- Toothed bar for two travel axes of a welding machine: seven end to end along a floor track, one on a vertical ram. 320 a year.
- Meshes with module 3, 20° spur pinions, 30 wide. Measured from the bar's back face, the pinion axis lies at 72 (30 teeth, track) or 63 (24 teeth, ram).
- Travel to cover: 13,650 on the track, 1,530 on the ram.
- Force along the teeth: up to 17 kN on the track and 20 kN on the ram, all of it on one bar at a time.
- Seats are flat steel and support about the first 20 from the back face. They are drilled to suit the bar.
- The mesh is set at assembly, so the bar's final place is only known then.
- Oiled by a felt roller; grinding dust about.

One length should serve both axes. 212 teeth at 9.425 pitch make 1,998 mm: enough for the ram's 1,530 in one piece, and seven cover the track. Each end lies in the middle of a tooth gap, so butted bars keep the pitch.

The pinion centres put the pitch line 27 from the back. With a 3 mm addendum that gives a 30 × 30 bar of C45, sawn and then milled. Only the teeth are hardened, because the dowel holes must still be reamed with the seat once the mesh is set. They are drilled 9: the bar can shift 0.5 either way in its screw holes, and at 10, the dowel's full size, nothing would be left to ream true. The seats' designer is asked to leave the dowel holes out of the seats: a 9 hole there, 0.5 off, would reach 4.5 + 0.5 = 5 from the centre of the bar's hole, the reamer's full radius. Once the mesh is set, the seat is drilled through the bar, and both are opened and reamed to 10 together.

Six M8 screws at 360 pitch hold the bar down, on a line 11 from the back, which is about the middle of the supported 20. Two 10 mm dowels take the drive force: 20,000 / (2 × 78.5) = 127 MPa in shear. Teeth are 0.15 thinner than nominal, for running play.

CAD program (FreeCAD, mm):

```python
"""Rack."""

import math

import FreeCAD as App
import Part
from FreeCAD import Vector

CLEAR = {3: 3.4, 4: 4.5, 5: 5.5, 6: 6.6, 8: 9, 10: 11, 12: 13.5, 16: 17.5, 20: 22}  # ISO 273
MODULE, RACK_SIDE, RACK_HOLE = 3, 30, 11
RACK_TEETH = 212
RACK_LINE = RACK_SIDE - MODULE
RACK_HOLES = [99 + 360 * k for k in range(6)]
DOWEL_DRILL = 9  # opened and reamed to the dowel's size together with the seat, once the mesh is set
RACK_DOWELS = (279, 1660)
BACKLASH = 0.15


def grid(xs, ys):
    return [(x, y) for x in xs for y in ys]


def plate(outline, thickness, *drilled):
    """A cut plate on z = 0. drilled: (diameter, points)."""
    points = [Vector(x, y, 0) for x, y in outline]
    face = Part.Face(Part.makePolygon(points + points[:1]))
    holes = [Part.makeCylinder(d / 2, thickness, Vector(x, y, 0)) for d, centres in drilled for x, y in centres]
    return face.extrude(Vector(0, 0, thickness)).cut(holes)


count = RACK_TEETH
fixings = RACK_HOLES
dowels = RACK_DOWELS

pitch, slope = math.pi * MODULE, math.tan(math.radians(20))
half, root = (pitch / 2 - BACKLASH) / 2, RACK_LINE - 1.25 * MODULE
tooth = [(-half - 1.25 * MODULE * slope, root), (MODULE * slope - half, RACK_SIDE), (half - MODULE * slope, RACK_SIDE), (half + 1.25 * MODULE * slope, root)]
teeth = [((k + 0.5) * pitch + x, y) for k in range(count) for x, y in tooth]

result = plate([(0, 0), (0, root), *teeth, (count * pitch, root), (count * pitch, 0)], RACK_SIDE, (CLEAR[8], grid(fixings, [RACK_HOLE])), (DOWEL_DRILL, grid(dowels, [RACK_HOLE])))
Part.show(result)
```
